The lowest tier of a robot's food cabin must carry dishes, catch spilt soup and lift out without tools, since the way to the fuses lies under it. Positions are in mm from the robot's centre, y rearwards, heights from the steel plate it stands on.
- Plate: flat, with three openings: 224 mm wide from y −104 to 148, 120 wide from −265 to −190, and 170 wide from 190 to 250. At x ±150, screw heads 14 mm wide stand 4.4 high at y −45 and 120, and M4 screw ends 2 high at y −165 and 200.
- Cabin walls: inside 422 mm apart, from y −193 to a rear wall at 284, corner radius 35.
- Front wall: inside face at y −291.9, and 216.9 to each side, with corner radii of 79.
- Shut doors: from 8 mm up, their rails reach in to y −288, and a lock eye on each, at x ±43, to −278.5.
- Door pivots and stops: outside x 174, between y −254 and −200, both sides.
- Seal: a lip seal 2 mm thick, stuck on the tub's rim at the sides and back, closes the gap to the cabin walls.
- Load: 20 kg of dishes on a 2 mm mat.
- Hold at least a litre on the level.
- Wiped daily with detergent; 1,500 a year.

A litre over some 0.22 m² is under 5 mm deep, but soup moves, so I give the tub a 12 mm rim. Less the mat, that is 0.22 × 10 = 2.2 litres. One ABS moulding has no seam to leak.

The floor's top lies 14 mm above the plate. Under its 3 mm skin a grid of ribs, about 1.6 mm thick, stands on the steel and carries the dishes across the openings. They are thin so that they leave little sink above. Cells are about 100 by 75 mm.

The plan narrows to 344 mm at the front, which clears the door pivots and stops. At the foot a 3 mm flange fills the front corners ahead of the pivots, out to the front wall, and leaves the pivots free. It stays 0.5 mm inside the cabin walls, so the tub drops in and lifts out. Outer walls have 1 degree of draft.

CAD program (CadQuery, mm):

```python
"""Cabin floor. A one-piece tub that holds 2 litres; its flange reaches out to the front wall and the cabin walls. Lifted and tilted sideways, it passes out between the open doors, and bares the screws on the plate and the way to the fuses."""

import math
import cadquery as cq

WALL = 3
CABIN_HALF, CABIN_R = 220, 82  # outside of the front wall: half its width, and its corner radius
SILL_FRONT = -295
LINER_HALF, LINER_Y, LINER_R = 211, (-193, 284), 35  # inside sizes
TRAY_FRONT = -278
TRAY_NOSE = 172
TRAY_HEIGHT = 11
TUB_RIM = 12
RIM_WALL = 2.4
SUPPORT = (12, 25, 2)


def both(half):
    """A symmetric outline from its half at +u."""
    return [*half, *((-p[0], *p[1:]) for p in reversed(half))]


def outline(corners, inset=0.0, z=0.0):
    """The wire through the corners (counterclockwise), each side moved inward by inset."""
    points = [cq.Vector(*c[:2]) for c in corners]
    wire = cq.Workplane("XY", origin=(0, 0, z))
    for k, (point, corner) in enumerate(zip(points, corners)):
        a = (point - points[k - 1]).normalized()
        b = (points[(k + 1) % len(points)] - point).normalized()
        turn = math.atan2(a.cross(b).z, a.dot(b))
        point = point + cq.Vector(-a.y - b.y, a.x + b.x) * (inset / (1 + a.dot(b)))
        radius = max(corner[2] - math.copysign(inset, inset * turn), 0) if corner[2:] else 0
        reach = radius * math.tan(abs(turn) / 2)
        start, end = point - a * reach, point + b * reach
        wire = wire.lineTo(start.x, start.y) if k else wire.moveTo(start.x, start.y)
        if radius:
            middle = point + (b - a).normalized() * (radius / math.cos(turn / 2) - radius)
            wire = wire.threePointArc((middle.x, middle.y), (end.x, end.y))
    return wire.close()


def prism(corners, start, end, inset, draft):
    """The outline carried up from start to end; with draft (degrees) it narrows toward the end."""
    end_inset = inset + (end - start) * math.tan(math.radians(draft))
    wires = [outline(corners, inset, start).val(), outline(corners, end_inset, end).val()]
    return cq.Workplane(obj=cq.Solid.makeLoft(wires, True))


TRAY_PLAN = both([(TRAY_NOSE, TRAY_FRONT, 35), (TRAY_NOSE, -204, 12), (LINER_HALF - 1.5, -186, 12), (LINER_HALF - 1.5, LINER_Y[1] - SUPPORT[2] - 1, LINER_R - 1.5)])
RIB_X = (-100, 0, 100)
RIB_Y = (-215, -140, -70, 0, 75, 150, 225)


def tray_body(inset, height):
    return prism(TRAY_PLAN, -inset, height - inset, inset, 1)


def rib(plane, at, height):
    """A long rib across the plane, thicker toward its top."""
    top = 0.8 + height * math.tan(math.radians(0.5))
    return (
        cq.Workplane(plane)
        .polyline([(at - 0.8, 0), (at + 0.8, 0), (at + top, height), (at - top, height)])
        .close()
        .extrude(300, both=True)
    )


def ribbed_tray(height, rim):
    """A tray with a raised rim, on a skirt and a grid of ribs that stand on z = 0."""
    hollow = tray_body(WALL, height)
    for x in RIB_X:
        hollow = hollow.cut(rib("XZ", x, height - 1))
    for y in RIB_Y:
        hollow = hollow.cut(rib("YZ", y, height - 1))
    return (
        tray_body(0, height + rim)
        .cut(hollow)
        .cut(prism(TRAY_PLAN, height, height + rim, RIM_WALL + 0.5, -1))
    )


FLOOR_HEIGHT = TRAY_HEIGHT + WALL

flange = both([(230, -300), (230, -254), (TRAY_NOSE - 1.5, -254, 4), (TRAY_NOSE - 1.5, -200), (LINER_HALF - 0.5, -200, 3), (LINER_HALF - 0.5, LINER_Y[1] - 0.5, LINER_R - 0.5)])
gap = WALL + 0.5
cabin = (
    cq.Workplane("XY")
    .center(0, (SILL_FRONT + 300) / 2)
    .rect(2 * (CABIN_HALF - gap), 300 - SILL_FRONT - 2 * gap)
    .extrude(WALL)
    .edges("|Z")
    .edges("<Y")
    .fillet(CABIN_R - gap)
)

result = (
    outline(flange)
    .extrude(WALL)
    .intersect(cabin)
    .cut(tray_body(WALL / 2, FLOOR_HEIGHT))
    .union(ribbed_tray(FLOOR_HEIGHT, TUB_RIM))
)
```
